All supplies of a clean-room robot enter at one end of its floor track, through a panel that stands on a steel tie (120 a year). From the tie's top, midway between its two M8 threads 140 mm apart, the connectors' mounting face stands 65 mm outward; on it, 90 mm up, sit three size 24B sockets at 85 and 30 mm to the left and 25 to the right, each with a 43 x 140 flange, a back that reaches 20 mm behind the face, a 36 x 112 opening and four M4 screws on 32 x 130, and at 80 right an M18x1 vacuum inlet, which screws into the panel, with an M6 earth stud 39 above it. The cover's opening, in a 1.5 mm sheet whose outer face stands 20 mm outward of the mounting face, is 236 mm wide and reaches 173 mm above the tie, and a plug may be pushed or pulled with 200 N.

One folded angle does the job: 4 mm S235, laser cut with all its openings, bent once, then drilled and tapped. Bending 120 a year needs no tooling of its own.

- **Size:** seen from the front, 230 mm wide and 170 high fills the cover's opening with 3 mm to spare on each side and at the top. The panel stands 18.5 mm behind the cover's sheet, so it screens the opening but doesn't seal it. The socket flanges end 10 mm below the upper edge and start 12 mm above the bend.
- **Thickness:** 200 N at 90 mm height bends the panel most at the foot of the socket openings. A plug in the left socket loads mainly the strips beside it, 12 and 19 mm wide. If these 31 mm take it all, they see 200 x 56 / (31 x 4² / 6) = 135 MPa, and S235 yields at 235. The 4 mm also carry the M4 threads, so those need no nuts behind the panel.
- **Foot:** it points inward under the cover, and its two M8 holes stand clear of the sockets' backs.

The model, in build123d:

```python
"""Plug panel, in the track's coordinates: x points outward, y to the right as seen from outside, and z = 0 is the tie's top.

The point midway between the tie's two M8 threads is (2415, 800, 0). TIE_TOP, PANEL_Z and EARTH_Z are heights above the floor.
"""

from build123d import *

CLEAR = {3: 3.4, 4: 4.5, 5: 5.5, 6: 6.6, 8: 9, 10: 11, 12: 13.5, 16: 17.5, 20: 22}
UP = Rot(0, 0, 0)
EAST = Rot(0, 90, 0)
ADD, CUT, KEEP = Mode.ADD, Mode.SUBTRACT, Mode.INTERSECT


def grid(xs, ys):
    return [(x, y) for x in xs for y in ys]


def both(*sizes, about=0):
    return [about + way * size for size in sizes for way in (-1, 1)]


def row(count, pitch, about=0):
    return [about + (k - (count - 1) / 2) * pitch for k in range(count)]


def at(points, z, way=UP):
    return [Pos(x, y, z) * way for x, y in points]


TIE_X = row(7, 805)  # the ties along the track; the panel stands on the last
TIE_TOP = 32
TROUGH_Y = 800
PANEL_X, PANEL_Z, PANEL_T, PANEL_HOLE_Y = 2480, 122, 4, (730, 870)  # the controller's cables plug in here
SOCKET_Y, SOCKET_CUT, SOCKET_HOLES, INLET_Y = row(3, 55, about=770), (36, 112), grid(both(16), both(65)), 880  # size 24B bulkhead housings
EARTH_Z = PANEL_Z + 39


def block(xs, ys, zs, mode=ADD):
    with Locations((sum(xs) / 2, sum(ys) / 2, sum(zs) / 2)):
        Box(abs(xs[1] - xs[0]), abs(ys[1] - ys[0]), abs(zs[1] - zs[0]), mode=mode)


def peg(places, d, length, mode=ADD):
    """A cylinder from each place along its -z."""
    with Locations(*places):
        Cylinder(d / 2, length, align=(Align.CENTER, Align.CENTER, Align.MAX), mode=mode)


def hole(places, d, depth):
    peg(places, d, depth, CUT)


def flange(a, b, height, t, r, way=1):
    """Folds a flange up (way -1: down) from the edge a to b of a sheet that lies on the edge's left, from z = 0 to t."""
    a, b = Vector(a), Vector(b)
    along = (b - a).normalized()
    out = along.cross(Vector(0, 0, 1))
    plane = Plane(a + Vector(0, 0, t * (way < 0)), x_dir=out, z_dir=out.cross(Vector(0, 0, way)))
    with BuildSketch(plane, mode=Mode.PRIVATE) as section:
        with Locations((0, r + t)):
            Circle(r + t)
            Circle(r, mode=CUT)
        Rectangle(r + t, r + t, align=Align.MIN, mode=KEEP)
        with Locations((r, r + t)):
            Rectangle(t, height - r - t, align=Align.MIN)
    extrude(section.sketch, amount=(b - a).length, dir=along)


t, ys = PANEL_T, both(115, about=TROUGH_Y)
with BuildPart() as part:
    block((TIE_X[-1] - 25, PANEL_X - 2 * t), ys, (0, t))
    flange((PANEL_X - 2 * t, ys[0]), (PANEL_X - 2 * t, ys[1]), 170, t, t)
    hole(at(grid([TIE_X[-1]], PANEL_HOLE_Y), t), CLEAR[8], t)
    z = PANEL_Z - TIE_TOP
    for y in SOCKET_Y:
        block(both(5, about=PANEL_X), both(SOCKET_CUT[0] / 2, about=y), both(SOCKET_CUT[1] / 2, about=z), CUT)
        hole([Pos(PANEL_X, y + u, z + v) * EAST for u, v in SOCKET_HOLES], 4, t)
    hole([Pos(PANEL_X, INLET_Y, z) * EAST], 18, t)
    hole([Pos(PANEL_X, INLET_Y, EARTH_Z - TIE_TOP) * EAST], 6, t)

result = part.part
```
